The corner wheels of our delivery robot need a cover that keeps dirt out of the hub. Datum: the hub's outer end face, on the wheel's axis. That face is a ring 104 mm across with a 35 mm bore, and has three M3 threads, 6 mm deep, evenly spaced on a 92 mm circle. Inside the bore, the axle's end screw stops 6.6 mm short of the face. The wheel's rollers turn 4 mm behind the face, from about 42 mm radius outward.

The cover is the widest point of the robot, so nothing on it may catch a door frame or a trouser leg. It carries no load but scrapes and kicks, and it is wet at times. 1,600 a year.

All that is asked is a flat lid that can take a kick, so it is a plain disc, laser cut from 3.04 mm aluminium 5052 and powder coated against the wet. It needs no dish, because the axle's screw ends 6.6 mm below the face.

At 108 mm across, the disc overlaps the hub's ring by 2 mm all round and hides its edge. It lies on the face, so it stays 4 mm clear of the rollers.

Three 3.4 mm holes on the 92 mm circle are countersunk at 90° to 6.72 mm, the head of an M3 countersunk screw. The heads end flush, so they catch nothing. The rim still would if it kept the laser's square edges, because it stands 3 mm proud of the hub at the robot's widest point, where a door frame or a trouser leg meets it. So its outer edge is turned to a 1.5 mm radius and its back edge to 0.5 mm, ahead of the powder coat. The countersink is 1.7 mm deep, which leaves 1.4 mm of full hole under it; thinner sheet would leave the heads little to pull on.

The model, in CadQuery:

```python
"""Hub cap."""

import math
import cadquery as cq

THICK = 3.04
CLEAR = {3: 3.4, 4: 4.5, 5: 5.5, 6: 6.6, 8: 9}
CAP_D = 108
CAP_PCD = 92
CAP_SINK = 6.72
CAP_ROUND, CAP_BREAK = 1.5, 0.5  # radii of the rim's outer and back edges


def polar(r, degrees):
    return r * math.cos(math.radians(degrees)), r * math.sin(math.radians(degrees))


CAP_BOLTS = [polar(CAP_PCD / 2, 120 * k) for k in range(3)]

result = (
    cq.Workplane("XY")
    .circle(CAP_D / 2)
    .extrude(THICK)
    .faces(">Z")
    .edges()
    .fillet(CAP_ROUND)  # so that the rim catches nothing
    .faces("<Z")
    .edges()
    .fillet(CAP_BREAK)
    .faces(">Z")
    .workplane(origin=(0, 0, THICK))
    .pushPoints(CAP_BOLTS)
    .cskHole(CLEAR[3], CAP_SINK, 90)  # ISO 10642
)
```
